Two leaf chains lift the forks of a 1,000 kg stacker, each over one pulley at the top of the moving mast. Design that pulley; we need 800 a year.

The chain is a BL434 with plates 12 mm high, and needs at least 18 mm between flanges. Its centreline must run 43 mm from the pulley's axis on both sides, because the anchors below are placed for that. Chain tension is 5.5 kN, so the pulley carries 11 kN. The narrow edges of the plates bear directly on the tread, and I estimate 890 MPa there.

It turns on two sealed 6205 bearings (25 × 52 × 15 mm) on a fixed pin, in a bracket with a slot 38 mm wide. Keep within 60 mm of the axis. It makes under four turns per lift, greased only by the chain.

At 890 MPa the chain plates would mark soft steel, so the tread needs a hard skin while the body can stay tough. C45 allows that: it is turned from bar and induction hardened on the tread only. The bearing seats are ground afterwards, since the heat moves them.

The tread's diameter follows from the chain line: 2 × (43 - 6) = 74 mm. It is 20 mm wide between flanges of 90 mm diameter, which stand 8 mm up beside the 12 mm plates. A 1 mm radius in the corners avoids a sharp notch at the edge of the hardened zone.

Two 15 mm bearings with a 4 mm land between them make the width 34 mm, leaving 2 mm a side in the slot. The seats are 51.98 mm, a light press, because the outer rings turn under load. About 11 mm of steel remains under the tread.

The model, in CadQuery:

```python
"""Pulley."""

import cadquery as cq

PULLEY_D = 90
TREAD_D = 74
TREAD_W = 20
PULLEY_W = 34
TREAD_CORNER = 1  # the radius between the hardened tread and its flanges
RING_PRESS = 0.02  # N7 seats for outer rings that turn
BEARINGS = {"6204": (20, 28.6, 47, 14), "6205": (25, 33.6, 52, 15)}  # bore, inner ring, outside, width


def across_v(half):
    """The half outline and its mirror image in the first axis."""
    return [*half, *[(u, -v) for u, v in half[::-1]]]


PULLEY_SEAT, PULLEY_BEARING_W = BEARINGS["6205"][2] - RING_PRESS, BEARINGS["6205"][3]
PULLEY_LAND = PULLEY_W / 2 - PULLEY_BEARING_W
PULLEY_BORE = [(PULLEY_SEAT / 2 - 3, PULLEY_LAND), (PULLEY_SEAT / 2, PULLEY_LAND), (PULLEY_SEAT / 2, PULLEY_W / 2 - 0.5), (PULLEY_SEAT / 2 + 0.5, PULLEY_W / 2)]
PULLEY_RIM = [(PULLEY_D / 2 - 1, PULLEY_W / 2), (PULLEY_D / 2, PULLEY_W / 2 - 1), (PULLEY_D / 2, TREAD_W / 2)]


def make_pulley():
    return (
        cq.Workplane("XZ")
        .polyline(across_v([*PULLEY_BORE, *PULLEY_RIM, (TREAD_D / 2, TREAD_W / 2)]))
        .close()
        .revolve(360, (0, 0), (0, 1))
        .edges("%CIRCLE")
        .filter(lambda e: abs(e.radius() - TREAD_D / 2) < 1e-4)
        .fillet(TREAD_CORNER)
    )


result = make_pulley()
```
